Each end of a gripper's swing is set by an adjustable stop, two per unit, so 1,600 a year. It runs in an M10×1 thread that goes 26.8 mm back from the front face of an aluminium block. Take that face as datum. At full swing the cam comes to rest 29.2 behind it, against a rubber buffer that the stop carries. The buffer has a pad 8.4 across and 3 thick, pressed in by 0.2 at rest, and a shank 4.8 across and 4.5 long. The fitter must be able to screw the stop 2.8 further in and no more than 3. He works from the front with a 3 mm hexagon key. A locking saddle presses on the thread from 3.5 to 6.8 behind the face. The estimated blow is 360 N along the axis. The front end is exposed to shop air and coolant mist.

Rust on an exposed thread would stop the adjustment, so I turn the screw from 303 stainless bar, which also cuts freely. It is 40 mm long.

At full swing its tip lies 26.4 mm behind the block's face: 29.2 less the 2.8 mm thickness of the pressed pad. A 12 mm collar begins 29.4 mm from the tip, so it stands 3.0 mm off the face and ends the adjustment there. An 8.5 mm relief, 1.5 mm wide, lets the stop be screwed in right up to its collar.

The thread runs unbroken from the tip to the relief. The three V-shaped rings are all in front of the collar, where they do no harm. They are 0.75 mm deep, against 0.61 for the thread, and 1.2 mm apart, against its pitch of 1, so behind the collar such rings would leave sharp, broken crests that can scrape the aluminium thread as the stop is screwed in.

The tip has a 4.5 mm hole, 5 mm deep. The buffer's shank is 0.3 mm larger and holds by its own squeeze, so a worn one is pulled out and replaced. The 0.8 mm chamfer at the tip starts the thread. The front end has a 3 mm hexagon socket, 3.5 mm deep, broached over a drilled pilot that leaves room for the chips.

The part in CadQuery (millimetres):

```python
"""Stop screw, M10x1. z runs from its tip (0) to its front end; at full swing the block's front face is at z = 26.4.
From there 2.8 turns inward take 6 degrees off the swing, and the collar ends the adjustment."""

from math import cos, radians, tan
import cadquery as cq

DRILL_POINT = 140

EDGE, LEAD_IN = 0.3, 0.5
BUFFER_SEAT_D = 4.5
BUFFER_SEAT = 5
STOP_L, STOP_COLLAR_D, STOP_COLLAR = 40, 12, (29.4, 35.4)
STOP_RINGS, STOP_RING_DEPTH = (36.4, 37.6, 38.8), 0.75  # in front of the collar, clear of the thread
STOP_KEY, STOP_KEY_DEPTH = 3, 3.5
PILOT_D, PILOT_DEPTH, PILOT_SINK = 3.05, 4.5, 4.2  # with a 90 degree countersink
STOP_R = 10 / 2
STOP_PROFILE = [(STOP_R - 0.8, 0), (STOP_R, 0.8), (STOP_R, STOP_COLLAR[0]), (STOP_COLLAR_D / 2 - EDGE, STOP_COLLAR[0]),
                (STOP_COLLAR_D / 2, STOP_COLLAR[0] + EDGE), (STOP_COLLAR_D / 2, STOP_COLLAR[1] - EDGE),
                (STOP_COLLAR_D / 2 - EDGE, STOP_COLLAR[1]), (STOP_R, STOP_COLLAR[1]), (STOP_R, STOP_L - LEAD_IN), (STOP_R - LEAD_IN, STOP_L)]
STOP_RELIEF = (8.5, 1.5)  # lets the stop be screwed in up to its collar
STOP_THREAD_L = STOP_COLLAR[0] - STOP_RELIEF[1]


def turned(*profile):
    """A solid of revolution about z from corners (radius, height)."""
    return cq.Workplane("XZ").polyline(profile).close().revolve(360, (0, 0, 0), (0, 1, 0))


stop = turned((0, 0), *STOP_PROFILE, (0, STOP_L))

half = 2 * STOP_RING_DEPTH * tan(radians(30))
for z in STOP_RINGS:
    stop = stop.cut(turned((STOP_R - STOP_RING_DEPTH, z), (STOP_R + STOP_RING_DEPTH, z - half), (STOP_R + STOP_RING_DEPTH, z + half)))

relief = (
    cq.Workplane("XY", origin=(0, 0, STOP_THREAD_L))
    .circle(STOP_COLLAR_D / 2)
    .circle(STOP_RELIEF[0] / 2)
    .extrude(STOP_RELIEF[1])
)
buffer_seat = cq.Workplane("XY").circle(BUFFER_SEAT_D / 2).extrude(BUFFER_SEAT)

pilot_r, sink_r = PILOT_D / 2, PILOT_SINK / 2
pilot_floor = STOP_L - PILOT_DEPTH
pilot = turned(
    (0, STOP_L),
    (sink_r, STOP_L),
    (pilot_r, STOP_L - (sink_r - pilot_r)),
    (pilot_r, pilot_floor),
    (0, pilot_floor - pilot_r / tan(radians(DRILL_POINT / 2))),
)
hex_socket = (
    cq.Workplane("XY", origin=(0, 0, STOP_L - STOP_KEY_DEPTH))
    .polygon(6, STOP_KEY / cos(radians(30)))
    .extrude(STOP_KEY_DEPTH)
)

result = stop.cut(relief).cut(buffer_seat).cut(pilot).cut(hex_socket)
```
